Close the end of a cable channel on an outdoor connector with a cap that holds grease round the cable's cut end. Fitters move it by hand to the other end when needed.

Datum: the jaw's joint face for heights, its flat end seat for distances outward. The cap slides down into a slot 21.4 mm wide, with side grooves 25.2 mm wide overall and 1.9 mm thick against the seat. The grooves end 4.7 mm below the face; under them the room widens to 26.8 mm. Downward travel stops on a sloping shoulder, 4.5 mm high at 3.4 mm outward and 8.5 mm high at 3.2 mm inward.

Cables are 6 to 17.5 mm thick. With the jaws open they lie anywhere from 2.4 to 22.6 mm below the face, and closing can lift them to about 5 mm above it. The cable's end pushes on the cap with up to 45 N. It should pull off upward with roughly 50 N. Volume: 200,000 a year.

Because the cable moves up as the jaws close, the cup is an upright oval, 31.2 mm tall and 21 mm wide. Walls of 1.3 mm leave 18.4 mm inside at the mouth and about 18.05 mm at the floor after draft, just enough for a 17.5 mm cable. The mouth flares by another 1 mm to lead the cable in.

A 1.8 mm flange carries wings 2 mm wide, which run in the grooves and take the cable's push. Below them, barbs stand out 0.7 mm and snap under the grooves' ends. Their 35° ramps let the cap pull off by hand, and the cup's flat sides give as they pass. The pull-off force needs a test.

A small hollow block behind the flange rests on the jaw's shoulder.

Flame-retardant polypropylene flexes enough for the snap and resists water. The cap is injection moulded, with draft inside and out so that it leaves its core.

The part in CadQuery (millimetres):

```python
"""Tap cap."""

from math import radians, tan
import cadquery as cq

DRAFT = 0.5
UPPER_PARTING = 4.5
EAR_X, EAR_Z = 21, -4.7
SHOULDER_X = 14.4
SHOULDER_Z = 8.5
EDGE_R = 0.8
SEAT_X = 17.6
width, top, bottom, end = 21, 7.6, -23.6, 38.8
flange_top, block_x, catch, barb = 9.4, 16, EAR_Z, 0.7
CAP_WALL = 1.3
FUNNEL = 1
FLANGE_T = 1.8
WING = 2
BARB_ANGLE = 35  # a cap pulls off with about 50 N


def mirrored(half):
    """A whole outline from its right half."""
    return half + [(-u, v) for u, v in reversed(half)]


def block(wall):
    """The block behind the flange, or its hollow, inset by wall."""
    block_height = flange_top - UPPER_PARTING
    outline = (
        cq.Sketch()
        .rect(block_height, width - 3 - 2 * wall)
        .vertices()
        .fillet(2 - wall)
    )
    return (
        cq.Workplane("ZY", origin=(0, 0, flange_top - 0.3 - wall - block_height / 2))
        .placeSketch(outline)
        .extrude(SEAT_X - block_x, taper=-DRAFT if wall else DRAFT)
    )


height, middle, length = top - bottom, (top + bottom) / 2, end - SEAT_X
wing, crest = width / 2 + WING, catch - barb / tan(radians(BARB_ANGLE))

# a hollow block behind the flange rests on the jaw's shoulder
jaw = (
    cq.Workplane("XZ")
    .polyline([
        (SHOULDER_X - SEAT_X, SHOULDER_Z),
        (SHOULDER_X - SEAT_X, UPPER_PARTING - 1),
        (EAR_X - SEAT_X, UPPER_PARTING - 1),
        (EAR_X - SEAT_X, UPPER_PARTING),
    ])
    .close()
    .extrude(wing, both=True)
)
part = block(0).cut(block(CAP_WALL)).cut(jaw)

# flange with wings, and barbs that the cup's flat sides let give
flange = (
    cq.Workplane("YZ")
    .polyline(mirrored([
        (width / 2, crest - 6),
        (wing + barb, crest - 0.5),
        (wing + barb, crest),
        (wing, catch),
        (wing, flange_top),
    ]))
    .close()
    .extrude(FLANGE_T)
    .edges("|X")
    .edges(">Z")
    .fillet(3)
)
rim = (
    cq.Workplane("YZ", origin=(0, 0, middle))
    .slot2D(height + 2 * FUNNEL, width + FUNNEL, 90)
    .extrude(FLANGE_T)
)

# oval cup: the cable rises in it as the jaws close
cup = (
    cq.Workplane("YZ", origin=(FLANGE_T, 0, middle))
    .slot2D(height, width, 90)
    .extrude(length - FLANGE_T, taper=DRAFT)
    .faces(">X")
    .edges()
    .fillet(EDGE_R)
)
cavity = (
    cq.Workplane("YZ", origin=(0, 0, middle))
    .slot2D(height - 2 * CAP_WALL, width - 2 * CAP_WALL, 90)
    .extrude(length - CAP_WALL, taper=DRAFT)
)
funnel = (
    cq.Workplane("YZ", origin=(0, 0, middle - FUNNEL / 2))
    .slot2D(height - 2 * CAP_WALL + FUNNEL, width - 2 * CAP_WALL + FUNNEL, 90)
    .extrude(FLANGE_T, taper=35)
)

result = part.union(flange.union(rim)).union(cup).cut(cavity).cut(funnel)
```
